A small two-wheeled toy robot rests in front on a free roller. Design the bracket that carries this roller under the base. Datum: the floor under the middle of the wheel axle, x forward, z up.

- Base: flat underside at z 15 mm. On the centre line it has a blind hole for a 2.6 mm thread-forming screw at x 24.5 (head 4.9 mm across, 2.2 mm high), and a 3.2 mm hole, 1.8 mm deep, at x 32.
- Roller: 13 mm across, 4.6 mm wide, axis at x 34.5, z 6.5. It turns freely on a steel axle 2 mm across and 14 mm long, knurled at one end.
- Load: 30 N upward at the roller, when a child leans on the robot and it stands on this point.
- The bracket must not swivel or touch the floor.
- Indoor floors with dust and hair.
- Quantity: 100,000 a year.

With 30 N on a short bracket, ABS is strong enough. It is injection moulded and parted on its middle plane, with one slide for the slot.

Two cheeks stand 5.2 mm apart, which leaves the roller 0.3 mm on each side. The same slot lets the 4.9 mm screw head up to the 1.6 mm bridge that bears on the base. The roller's top runs 0.4 mm under this bridge. A 3 mm peg at x 32 enters the base's second hole, so one screw is enough and the fork can't swivel.

Each cheek is a 1.7 mm web with a rim round it, and the whole is 16 mm wide. This gives stiffness sideways without a thick lump. Bosses round the axle make each bore 4.4 mm long, so the pressure is 30 / (2 × 4.4 × 2) = 1.7 MPa. The bores are 1.98 mm, and the knurl bites into one of them.

The cheeks end 1.2 mm above the floor.

The part in build123d (millimetres):

```python
"""Fork. X forward, Y up."""

import math
from build123d import *

DRAFT = 1.2
TAPER = 0.7  # the draft of the slot
CLEAR_D = 2.9
PIN_D = 2
ROLLER_PIN_L = 14
LIGHT_PRESS = 0.02
BASE_FLOOR = 15
ROLLER_X = 34.5
ROLLER_D = 13
FORK = [(19.5, BASE_FLOOR, 0), (36.8, BASE_FLOOR, 0), (40.6, 1.2, 5), (29.4, 1.2, 5), (26, 10.6, 6), (19.6, 13.1, 0)]  # (x, z, radius)
FORK_W, FORK_GAP, FORK_BRIDGE, FORK_SCREW_X, FORK_PEG_X = 16, 5.2, 1.6, 24.5, 32
UPRIGHT = Plane((0, 0, 0), (1, 0, 0), (0, 1, 0))  # level sections of a piece that is drawn with Y up


def tan(degrees):
    return math.tan(math.radians(degrees))


def oblong(x0, x1, y0, y1, radius=0):
    return [(x0, y0, radius), (x1, y0, radius), (x1, y1, radius), (x0, y1, radius)]


def sides(corners):
    """The direction and the inward normal of each side of an outline."""
    points = [Vector(c[0], c[1]) for c in corners]
    pairs = list(zip(points, points[1:] + points[:1]))
    hand = math.copysign(1, sum(a.cross(b).Z for a, b in pairs))
    ways = [(b - a).normalized() for a, b in pairs]
    return ways, [Vector(-w.Y, w.X) * hand for w in ways]


def corner_arcs(corners, inset, z):
    """Start, apex, end and weight of the arc at each corner, with the sides moved in by inset (one size, or one a side)."""
    count = len(corners)
    insets = inset if isinstance(inset, list) else [inset] * count
    ways, normals = sides(corners)
    apexes, reaches, weights = [], [], []
    for k, (x, y, radius) in enumerate(corners):
        a, b, cos = insets[k - 1], insets[k], ways[k - 1].dot(ways[k])
        slip = (a - b) / 2 / max(1 - cos, 0.3)
        apexes.append(Vector(x, y, z) + (normals[k - 1] + normals[k]) * ((a + b) / 2 / (1 + cos)) + (normals[k - 1] - normals[k]) * slip)
        radius = radius and max(radius - math.copysign(1, ways[k].dot(normals[k - 1])) * (a + b) / 2, 0.25)
        reaches.append(radius * math.sqrt(max(1 - cos, 0) / (1 + cos)))
        weights.append(math.sqrt((1 + cos) / 2))
    runs = [apexes[(k + 1) % count] - apexes[k] for k in range(count)]
    room = [min(1, 0.97 * runs[k].length / (reaches[k] + reaches[(k + 1) % count] or 1e-9)) for k in range(count)]
    reaches = [reach * min(room[k - 1], room[k]) for k, reach in enumerate(reaches)]
    return [(p - runs[k - 1].normalized() * reaches[k], p, p + runs[k].normalized() * reaches[k], weights[k]) for k, p in enumerate(apexes)]


def outline(corners, inset=0.0, z=0.0):
    """A closed wire of lines and corner arcs."""
    arcs, edges = corner_arcs(corners, inset, z), []
    for (start, apex, end, weight), following in zip(arcs, arcs[1:] + arcs[:1]):
        if (end - start).length > 1e-6:
            edges.append(Edge.make_three_point_arc(start, (start + apex * 2 * weight + end) / (2 + 2 * weight), end))
        edges.append(Edge.make_line(end, following[0]))
    return Wire(edges)


def prism(corners, z0, z1, draft=DRAFT, inset=0.0, at=Plane.XY):
    """An outline at z0, drawn out to z1 and narrowing on the way by the draft."""
    foot = outline(corners, inset, z0)
    if not draft:
        return at * Solid.extrude(Face(foot), (0, 0, z1 - z0))
    return at * Solid.make_loft([foot, outline(corners, inset + abs(z1 - z0) * tan(draft), z1)], ruled=True)


def post(spot, d, z0, z1, draft=TAPER, at=Plane.XY):
    """A round of diameter d at z0, narrowing toward z1 by the draft."""
    height, plane = abs(z1 - z0), Plane((spot[0], spot[1], z0), (1, 0, 0), (0, 0, z1 - z0))
    return at * (Solid.make_cone(d / 2, d / 2 - height * tan(draft), height, plane) if draft else Solid.make_cylinder(d / 2, height, plane))


def fork_gap():
    """The slot for the roller and the screw's hole, both drawn downward."""
    under = BASE_FLOOR - FORK_BRIDGE
    slot = prism(oblong(10, 50, -FORK_GAP / 2, FORK_GAP / 2), under, -20, -TAPER, at=UPRIGHT)
    return slot + post((FORK_SCREW_X, 0), CLEAR_D, under, BASE_FLOOR, 0, UPRIGHT)


axle = (ROLLER_X, ROLLER_D / 2)
with BuildPart() as fork:
    for way in (1, -1):
        add(prism(FORK, 0, way * FORK_W / 2, 0.6))
        add(prism(FORK[:-1], way * FORK_W / 2, way * (FORK_GAP / 2 + 1.7), 2, 1.4), mode=Mode.SUBTRACT)
        add(post(axle, 4.6, way * FORK_GAP / 2, way * ROLLER_PIN_L / 2, 2))
    add(post((FORK_PEG_X, 0), 3, BASE_FLOOR - 0.5, BASE_FLOOR + 1.6, 2, UPRIGHT))
    add(fork_gap(), mode=Mode.SUBTRACT)
    add(post(axle, PIN_D - LIGHT_PRESS, -FORK_W, FORK_W, 0), mode=Mode.SUBTRACT)

result = fork.part
```
